- Job: on a robot's forearm, lead a coil of five cables (15 mm bundle) into the forearm and keep it away from an end stop.
- Datum: forearm axis on its flat rear face. Angles run anticlockwise from the top, facing it.
- M4 threads, 12 mm deep: radius 48.5, at 60°, 180°, 300°.
- Cable grommet: radius 46, at 90°; 26 mm wide, 3 mm proud.
- Stop pin: 12 mm, radius 64, at 270°, 19 mm proud.
- A fixed stop nose sweeps past, 8 to 19 mm off the face, from radius 58 outwards.
- A shaft head, 84 mm across and 15 mm long, enters along the axis and bolts to the face. A 27 mm round notch in its rim clears the grommet and the cables.
- The coil starts 24 mm off the face and moves between radii 44 and 66.
- On assembly everything passes a 143 mm mouth.
- The forearm turns ±165°. 400 a year.

The stop and the cables want the same ring of space, so I part them with a cup and a brim. The cup's wall is 113 mm outside, which leaves 1.5 mm to the pin and the sweeping nose. The brim, 142 mm across, begins 20.5 mm off the face, 1.5 mm beyond the pin's end. It keeps the coil out of the stop: even at its widest, the bundle's middle lies 5 mm inside the brim's edge.

The cables pass the brim through a curved slot, cut 16.6 mm wide for the 15 mm bundle and open to the bore. It runs 55° round from the grommet, so they can slope down to it. The brim's outer face has rounded edges where they rub: 1.2 mm at the rim, bore and slot, and 0.5 mm at the mouths of the three screw recesses. These lie under the coil too, at radii 44.5 to 52.5, and left sharp they would chafe the cables. Only 0.9 mm of flat parts them from the bore's rounding, so 1.2 mm has no room there.

The 84.8 mm bore lets the shaft head through. Three pillars take the screws, whose heads sink below the brim.

Nothing here carries load, so walls of 2 and 2.5 mm are enough. PA12 printed from powder needs no mould for 400 a year, and tumbling smooths it for the cables.

CAD program (build123d, mm):

```python
"""Coil guide."""

import math
from build123d import *

WRIST_HOLE = 20
A4_HEAD = (84, 15)
LEAD_RADIUS = 46
COIL_GUIDE, COIL_GUIDE_WALL, COIL_BRIM, COIL_GUIDE_PCD, COIL_SLOT = (113, 23), 2, (142, 2.5), 97, 55  # the brim shuts the coil off from the end stop; slot: degrees


def ring(place, pcd, angles):
    """Places on a bolt circle; angles is a list or a count."""
    angles = [360 * (k + 0.5) / angles for k in range(angles)] if isinstance(angles, int) else angles
    return [place * Rot(0, 0, a) * Pos(pcd / 2, 0, 0) for a in angles]


def spun(outline, place=Location()):
    """A solid of revolution about z through points (diameter, z) or (diameter, z, corner radius)."""
    with BuildPart(mode=Mode.PRIVATE) as solid:
        with BuildSketch(Plane.XZ.rotated((0, 0, 37))) as half:  # the seam lies off the axes
            Polygon(*[(p[0] / 2, p[1]) for p in outline], align=None)
            for d, z, radius in (p for p in outline if len(p) == 3):
                fillet(half.vertices().sort_by_distance((d / 2, z, 0))[0], radius)
        revolve(axis=Axis.Z)
    return solid.part.moved(place)


def tube(outer, inner, z0, z1, place=Location()):
    return spun([(inner, z0), (outer, z0), (outer, z1), (inner, z1)], place)


CLEARANCE = {3: 3.4, 4: 4.5, 5: 5.5, 6: 6.6, 8: 9, 10: 11, 16: 18}
COUNTERBORE = {3: 6.5, 4: 8, 5: 10, 6: 11, 8: 15, 10: 18}
COIL_GUIDE_SCREWS = ring(Location(), COIL_GUIDE_PCD, (60, 180, 300))


def holes_at(places, d):
    with Locations(*[(p.position.X, p.position.Y) for p in places]):
        Circle(d / 2, mode=Mode.SUBTRACT)


(d, high), (brim, thick), inner, bore = COIL_GUIDE, COIL_BRIM, COIL_GUIDE[0] - 2 * COIL_GUIDE_WALL, A4_HEAD[0] + 0.8
with BuildPart() as guide:  # a cup on the forearm's rear face: the leads enter by its slot, and the stop pin and the stop nose stay outside
    with BuildSketch(Plane.XY.offset(high - thick)) as flat:
        Circle(brim / 2)
        holes_at([Location()], bore)
        SlotArc(Edge.make_circle(LEAD_RADIUS, start_angle=90, end_angle=90 + COIL_SLOT), inner - 2 * LEAD_RADIUS - 0.4, mode=Mode.SUBTRACT)
        fillet([v for v in flat.vertices() if abs(math.hypot(v.X, v.Y) - bore / 2) < 0.01 and v.Y > 1], 2)
    extrude(amount=thick)
    fillet(guide.edges().group_by(Axis.Z)[-1], 1.2)
    add([tube(d, inner, 0, high - thick), *[tube(COIL_GUIDE_PCD - bore + 0.4, 0, 0, high - thick, p * Pos(0.5, 0, 0)) for p in COIL_GUIDE_SCREWS]])
    add(tube(WRIST_HOLE + 7, 0, 0, 3.5, Pos(0, LEAD_RADIUS, 0)), mode=Mode.SUBTRACT)  # room for the grommet
    add([tube(hole, 0, z, high, p) for p in COIL_GUIDE_SCREWS for hole, z in ((CLEARANCE[4], 0), (COUNTERBORE[4], high - 8))], mode=Mode.SUBTRACT)
    fillet([e for e in guide.edges().group_by(Axis.Z)[-1] if abs(e.length - math.pi * COUNTERBORE[4]) < 0.01], 0.5)  # the mouths of the screw recesses lie under the coil too

result = guide.part
```
